This is the nose cover of an autonomous forklift, 200 a year. It comes off for service.

Datum: the floor under the load axle's middle; "ahead" is toward the nose.
- Below: a steel skirt with its top at 310 mm, 1,217 mm ahead at the middle.
- Sides: wall plates with inner faces 497 mm out.
- Behind: the deck cover starts at 828.5 mm ahead, about 1,230 mm high at the shoulders.
- Fixing: two M6 threads, 379 mm out and 886 mm ahead, in brackets with tops at 1,220 mm. A magnet block, glued inside the nose at 390 to 418 mm, holds the foot.
- A control console stands through the top, 218 mm out at its front and 303 mm at the deck.
- A light strip shines out on each side, from 947 to 1,151 mm high, between 401 and 457 mm out.
- Ballast inside reaches 1,138 mm ahead up to 437 mm high, and 1,118 mm up to 687 mm.

The bumper, 1,291 mm ahead, takes the knocks.

A cover almost a metre wide and 0.9 m high, at 200 a year, calls for a one-sided tool: ABS sheet, vacuum formed to a wall of about 3 mm, trimmed and painted.

It draws off the tool toward the nose. The skin therefore leans back all the way from the skirt to the shoulder, and the scoops for the two top screws are open toward the nose. In each scoop the screw's washer sits flat, above a 6.6 mm hole.

The flanks end about 2 mm inside the wall plates, and the foot stands half a millimetre above the skirt. In each cheek a recess with nine ribs, up to 12.5 mm deep with rounded edges, stiffens what would be a large, nearly flat panel. It is closed.

The console's opening and both light windows are routed in one direction, tilted 45°, so one setting cuts all three. The console's opening runs out through the rear edge, so the shell pulls off forward past the console.

The model, in CadQuery:

```python
"""Shell."""

import math
import cadquery as cq

HALF_W, WALL_T = 505, 8
WALL_IN = HALF_W - WALL_T
SKIRT_TOP, SEAM_Y = 310, -830
COVER_T = 3
SHELL_ROWS = [
    (-1222, 250, 250, 276, 33, 443, 92, 489, 170),
    (-1197, 470, 470, 305, 32, 446, 91, 489, 168),
    (-1166, 685, 675, 334, 28, 450, 88, 490, 162),
    (-1124, 900, 850, 364, 19, 454, 78, 490, 148),
    (-1088, 1040, 945, 385, 15, 458, 72, 491, 134),
    (-1057, 1135, 995, 400, 13, 463, 66, 491, 120),
    (-1020, 1194, 1020, 412, 9, 468, 58, 491, 106),
    (-968, 1220, 1038, 426, 6, 472, 54, 492, 96),
    (-890, 1228, 1060, 440, 3, 478, 48, 494, 80),
    (-790, 1234, 1085, 452, 1, 486, 42, 496, 64),
]
SHELL_BACK, CREASE_BLEND = -790, 8
VENT_Z, VENT_PITCH, VENT_RIBS, VENT_OUT = 334, 39, 9, 436
VENT_TOP, VENT_FRAME, VENT_FLOOR, VENT_DEEP = VENT_Z + VENT_RIBS * VENT_PITCH, 1.5, 4.5, 6.5
VENT_IN = (326, 364)  # inner edge at the foot and at the top
SHELL_SCREW, DIMPLE_Z = (379, -886), 1223
STRIP_ENDS = [(401, 947), (428, 949), (457, 1151), (430, 1149)]  # x, z of a light strip's corners
ROUT_TILT = 45  # the shell's openings are cut along this lean from the nose's axis
NOTCH = [(239, -90), (242, -5), (250, 75), (257, 120), (267, 160), (279, 196), (293, 229), (305, 269), (326, 320)]  # the console's opening, seen along that lean
X, Z = cq.Vector(1, 0, 0), cq.Vector(0, 0, 1)
SIDES = (1, -1)


def mirrored(points):
    """A figure that is symmetric about its second axis, from its right half."""
    return [*points, *[(-x, y) for x, y in reversed(points)]]


def inset_corner(a, b, c, sideways, deep):
    """The corner b of the outline a, b, c, moved to the left of the way round."""
    n1, n2 = (cq.Vector(p[1] - q[1], q[0] - p[0]).normalized() for p, q in ((a, b), (b, c)))
    move = (n1 + n2) * (1 / (1 + n1.dot(n2)))
    return b[0] + sideways * move.x, b[1] + deep * move.y


def even(rows, count):
    """Rows at even steps along their first two columns, on curves that pass through the given rows and never overshoot them."""
    steps = [math.dist(a[:2], b[:2]) for a, b in zip(rows, rows[1:])]
    rates = [[(v - u) / h for u, v in zip(a, b)] for a, b, h in zip(rows, rows[1:], steps)]
    slopes = [rates[0], *([2 * p * q / (p + q) if p * q > 0 else 0 for p, q in zip(a, b)] for a, b in zip(rates, rates[1:])), rates[-1]]
    out = []
    for i in range(count):
        s, k = i * sum(steps) / (count - 1), 0
        while k < len(steps) - 1 and s > steps[k]:
            s, k = s - steps[k], k + 1
        t, h = s / steps[k], steps[k]
        out.append([(1 + 2 * t) * (1 - t) ** 2 * a + t * (1 - t) ** 2 * h * p + t * t * (3 - 2 * t) * b + t * t * (t - 1) * h * q
                    for a, b, p, q in zip(rows[k], rows[k + 1], slopes[k], slopes[k + 1])])
    return out


ROUT_PLANE = cq.Plane(
    origin=(0, 0, 0),
    xDir=(1, 0, 0),
    normal=(0, -math.cos(math.radians(ROUT_TILT)), math.sin(math.radians(ROUT_TILT))),
)
FINE_ROWS = even(SHELL_ROWS, 200)


def shell_loft(inset=0):
    """The smooth nose as a solid, smaller all round by inset."""
    rows, sections = even(SHELL_ROWS, 44), []
    for k, (y, z, z_back, *marks) in enumerate(rows):
        crease, cheek, flank = marks[0:2], marks[2:4], marks[4:6]
        before, after = rows[max(k - 1, 0)], rows[min(k + 1, len(rows) - 1)]
        back = cq.Vector(0, SHELL_BACK - y, z_back - z)
        deep = inset / back.normalized().cross(cq.Vector(0, after[0] - before[0], after[1] - before[1]).normalized()).Length
        a = cq.Vector(*inset_corner((0, -crease[1]), crease, cheek, inset, deep))
        b = cq.Vector(*inset_corner(crease, cheek, (2 * cheek[0] - crease[0], 2 * cheek[1] - crease[1]), inset, deep))
        c = cq.Vector(flank[0] - inset, flank[1] + inset / 4)
        d = cq.Vector(WALL_IN - 0.5 - inset, back.Length)
        inward, onward = ((cq.Vector(*p) - cq.Vector(*crease)).normalized() for p in ((0, -crease[1]), cheek))
        blend = CREASE_BLEND - inset * math.tan(onward.getAngle(inward * -1) / 2)
        start, end = a + inward * blend, a + onward * blend
        reach = (c - b).Length / 3
        leave, arrive = b + (b - end).normalized() * reach, c - (d - c).normalized() * reach
        right = [(p.x, p.y) for p in (start, a, end, b, leave, arrive, c, d)]
        left = [(-u, v) for u, v in right]
        section = (
            cq.Workplane(cq.Plane(origin=(0, y, z), xDir=(1, 0, 0), normal=X.cross(back)))
            .moveTo(*left[0])
            .threePointArc((0, deep), right[0])
            .bezier(right[1:3], includeCurrent=True)
            .lineTo(*right[3])
            .bezier(right[4:7], includeCurrent=True)
            .lineTo(*right[7])
            .lineTo(*left[7])
            .lineTo(*left[6])
            .bezier([left[5], left[4], left[3]], includeCurrent=True)
            .lineTo(*left[2])
            .bezier([left[1], left[0]], includeCurrent=True)
            .close()
        )
        sections.append(section.val())
    return cq.Solid.makeLoft(sections)


def on_shell(nose, x, z):
    """The point of the nose's skin at x and z."""
    inside = cq.Edge.makeLine(cq.Vector(x, -1400, z), cq.Vector(x, -700, z)).intersect(nose)
    return min((v.Center() for v in inside.Vertices()), key=lambda hit: hit.y)


def ease(t):
    t = min(max(t, 0), 1)
    return t * t * (3 - 2 * t)


def vent_depth(edge, z):
    """The depth of a vent at a distance from its nearer side: a shallow frame, and in it a ribbed recess. Its edges are rounded for the forming tool."""
    end, phase = min(z - VENT_Z, VENT_TOP - z), (z - VENT_Z) / VENT_PITCH % 1
    rib = ease(phase / 0.58) * ease((1 - phase) / 0.42) * (end > 0)
    return min(VENT_FRAME, (edge + 18) / 6, (end + 16) / 6) + (VENT_FLOOR + VENT_DEEP * rib) * ease((edge + 10) / 17) * ease((end + 11) / 11)


def vent(inset):
    """What the right vent takes out of the cheek, grown by inset."""
    span = [inset * k / 6 for k in range(-4, 5)] if inset else [0]
    ball = [(u, v, math.sqrt(inset ** 2 - u * u - v * v)) for u in span for v in span]
    edges, rows = [*range(-24, 13, 2), 16, 22, 30], []
    for z in (VENT_Z + k * VENT_PITCH / 15 for k in range(-9, 15 * VENT_RIBS + 10)):
        a, b = cheek_point(VENT_IN[0] + (VENT_IN[1] - VENT_IN[0]) * (z - VENT_Z) / (VENT_TOP - VENT_Z), z), cheek_point(VENT_OUT, z)
        way = (b - a).normalized()
        sunk = [Z.cross(way) * max(vent_depth(edge + u, z + v) + w for u, v, w in ball) for edge in edges]
        rows.append([a + way * edge + down for edge, down in zip(edges, sunk)] + [b - way * edge + down for edge, down in zip(edges, sunk)][::-1])
    return cq.Solid.extrudeLinear(cq.Face.makeSplineApprox(rows, tol=0.06), cq.Vector(0, -40, 0))


def cheek_point(x, z):
    """The point at x and z on the right cheek, below the shoulder."""
    a, b = next(pair for pair in zip(FINE_ROWS, FINE_ROWS[1:]) if pair[1][1] > z)
    y, _, _, x0, d0, x1, d1, *_ = (u + (v - u) * (z - a[1]) / (b[1] - a[1]) for u, v in zip(a, b))
    return cq.Vector(x, y + d0 + (d1 - d0) * (x - x0) / (x1 - x0), z)


def shell_body(inset=0):
    recess = vent(inset)
    body = (
        cq.Workplane(obj=shell_loft(inset))
        .cut(recess, clean=False)
        .cut(recess.mirror("YZ"), clean=False)
    )
    x, y = SHELL_SCREW
    for side in SIDES:  # scoops for the two screws, open toward the nose for the draw
        scoop = (
            cq.Workplane("XY", origin=(side * x, y - 70, DIMPLE_Z - inset))
            .slot2D(140 + 2 * 9, 2 * 9, 90)
            .workplane(offset=12)
            .slot2D(140 + 2 * 60, 2 * 60, 90)
            .loft()
        )
        body = body.cut(scoop)
    return body


def strip_figure():
    """A light strip's outline as seen along the router's axis."""
    nose = shell_loft()
    seen = [ROUT_PLANE.toLocalCoords(on_shell(nose, x, z)) for x, z in STRIP_ENDS]
    points = [(p.x, p.y) for p in seen]
    return cq.Sketch().polygon([*points, points[0]]).vertices().fillet(4.5)


def rout(figure):
    return cq.Workplane(ROUT_PLANE).workplane(offset=1330).placeSketch(figure).extrude(400)


notch = mirrored(NOTCH)
notch_figure = cq.Sketch().polygon([*notch, notch[0]]).vertices("<Y").fillet(6)
strip = rout(strip_figure())

room = (
    cq.Workplane("XY")
    .box(1200, SEAM_Y + 1300, 1300 - (SKIRT_TOP + 0.5), centered=(True, False, False))
    .translate((0, -1300, SKIRT_TOP + 0.5))
)
screw_holes = (
    cq.Workplane("XY", origin=(0, 0, DIMPLE_Z + 1))
    .pushPoints([(side * SHELL_SCREW[0], SHELL_SCREW[1]) for side in SIDES])
    .circle(6.6 / 2)
    .extrude(-10)
)

result = (
    shell_body()
    .intersect(room)
    .cut(shell_body(COVER_T))
    .cut(rout(notch_figure))
    .cut(strip)
    .cut(strip.mirror("YZ"))
    .cut(screw_holes)
)
```
